A sheet-metal hood overhangs the front edge of a machine table, and this piece closes the gap from below against fingers and light. The hood's side walls are 347 mm apart inside. Measured from the inner face of its front wall, the table's edge is 58.5 mm back, with the table's top level with the hood's lower edge. The piece also carries the key of a safety switch, which hangs from two M4 screws put in from below, 41.5 mm behind that face and 40 and 70 mm left of the hood's middle. The hood is welded from 1.5 mm steel sheet; two are needed a year.

A flat strip does the job: 347 x 64 mm, laser-cut from the same 1.5 mm DC01 as the hood, so that it welds to it without burning through. It fills the width between the side walls. Its 64 mm depth laps 5.5 mm over the table's edge, so no slit stays open there.

The key's screws need more than the sheet, which would hold only two turns of an M4 thread. Two 5.4 mm holes take M4 clinch nuts, pressed in on the upper side, so that no loose nut has to be held inside the hood. There are no folds: three edges are stiffened by the hood's walls.

CAD program (FreeCAD, mm):

```python
"""Hood sill. Closes the overhang from below."""

import FreeCAD as App
import Part
from FreeCAD import Vector

CLINCH_HOLE = {4: 5.4, 5: 6.4, 6: 8.7}
SHEET = 1.5
TABLE_Z = 985
SWITCH_AT = (-15, 887)
KEY_Y, KEY_SCREW_PITCH = -18, 30
HOOD_X = (-135, 215)
HOOD_Y = (-70, 590)
HOOD_W = HOOD_X[1] - HOOD_X[0]
HOOD_MID = sum(HOOD_X) / 2
SILL_D = 64

HOOD = Vector(HOOD_MID, HOOD_Y[0], TABLE_Z)
SILL = HOOD + Vector(0, SHEET, 0)
KEY_SEAT = Vector(SWITCH_AT[0], KEY_Y, TABLE_Z)
KEY_HOLES = [KEY_SEAT + Vector(side * KEY_SCREW_PITCH / 2, -9, 0) for side in (-1, 1)]

width = HOOD_W - 2 * SHEET
sill = Part.makeBox(width, SILL_D, SHEET, Vector(-width / 2, 0, 0))
for hole in KEY_HOLES:
    sill = sill.cut(Part.makeCylinder(CLINCH_HOLE[4] / 2, SHEET, hole - SILL))

result = sill
Part.show(result)
```
